This pin hangs the hydraulic cylinder of a demolition tool in its housing. 150 a year.

Distances in mm from the mid-plane, the same on both sides:
- Eye bushes, bore 80: from 79 to 139.
- Housing bosses, bore 80: from 141 to the floor of a pocket at 185. The pocket is 84 square with 12 mm corner radii and opens at 205.
- At one end a cap, 25 thick, is held to the pin by three M12 screws on a 52 circle. It must tighten on the pin and not squeeze the bosses together.

The cylinder pushes with 891 kN, half through each bush, while its eye rocks by 17°. The pin must not turn in the bosses, and it must come out on site with a puller. The bushes are greased from outside.

Bending governs. Each bush's load acts 54 mm from the middle of its boss, so 445 kN × 54 mm / 50,100 mm³ = 480 MPa. That calls for 42CrMo4, which yields at about 650 MPa at this size. Grease arrives through the eye, so the pin stays solid where it bends most.

It is turned, induction hardened and ground to 79.9 mm, with a relief groove under the head for the wheel. The head is a 100 mm round, 20 mm thick, with four flats milled 83 mm apart. In the 84 mm pocket it cannot turn.

The shank is 370.8 mm long against 370 mm between the pocket floors. The cap therefore seats on the pin's end and leaves the bosses free. Three M12 threads, 24 mm deep, hold it. Two M10 threads in the head take the puller, and a 6 mm taper leads the pin in.

The part in FreeCAD (millimetres):

```python
"""Rod pin. z = 0 is the underside of its head, on a pocket's floor; the shank points down, and the mid-plane lies at z = -185."""

from math import cos, radians, sin
import FreeCAD as App
import Part
from FreeCAD import Vector

PITCH = {8: 1.25, 10: 1.5, 12: 1.75, 16: 2, 20: 2.5}
PULL_TAP = (10, 12)
SMALL = (80, 130, (84, 84), 100, 12, 52)
HEAD_H = 20
PIN_PLAY = 0.1
BOSS_Y = 205
PULL_HOLES = 30
END_FLOAT = 0.8


def circle(d, angles):
    return [(d / 2 * cos(radians(a)), d / 2 * sin(radians(a))) for a in angles]


def tapped(d, length):
    """A thread below z = 0, over its tap drill."""
    pitch = PITCH[d]
    core, depth = d - pitch, length + 3 * pitch
    thread = Part.makeCylinder(d / 2, length, Vector(0, 0, -length))
    drill = Part.makeCylinder(core / 2, depth - length, Vector(0, 0, -depth))
    tip = Part.makeCone(0, core / 2, 0.3 * core, Vector(0, 0, -depth - 0.3 * core))
    return thread.multiFuse([drill, tip])


def pin_length(boss_y):
    """The cap seats on the pin's end, so that its screws don't pinch the joint."""
    return 2 * (boss_y - HEAD_H) + END_FLOAT


def cap_holes(pin):
    return circle(pin[5], (90, 210, 330))


def headed_pin(pin, boss_y):
    d, _, pocket, head, screw, _ = pin
    d, length = d - PIN_PLAY, pin_length(boss_y)
    body = Part.makeCylinder(head / 2, HEAD_H - 4).multiFuse([
        Part.makeCone(head / 2, head / 2 - 4, 4, Vector(0, 0, HEAD_H - 4)),
        Part.makeCylinder((d - 1) / 2, 4, Vector(0, 0, -4)),
        Part.makeCylinder(d / 2, length - 10, Vector(0, 0, 6 - length)),
        Part.makeCone(d / 2 - 2, d / 2, 6, Vector(0, 0, -length)),
    ])
    width, depth = pocket[0] - 1, pocket[1] - 1
    body = body.common(Part.makeBox(width, depth, 3 * length, Vector(-width / 2, -depth / 2, -1.5 * length)))
    hole = tapped(screw, 2 * screw).rotated(Vector(0, 0, 0), Vector(0, 1, 0), 180)
    for x, y in cap_holes(pin):
        body = body.cut(hole.translated(Vector(x, y, -length)))
    return body


boss_y = BOSS_Y

result = headed_pin(SMALL, boss_y)
for x, y in circle(2 * PULL_HOLES, (45, 225)):
    result = result.cut(tapped(*PULL_TAP).translated(Vector(x, y, HEAD_H)))  # for the puller
result = result.removeSplitter()
Part.show(result)
```
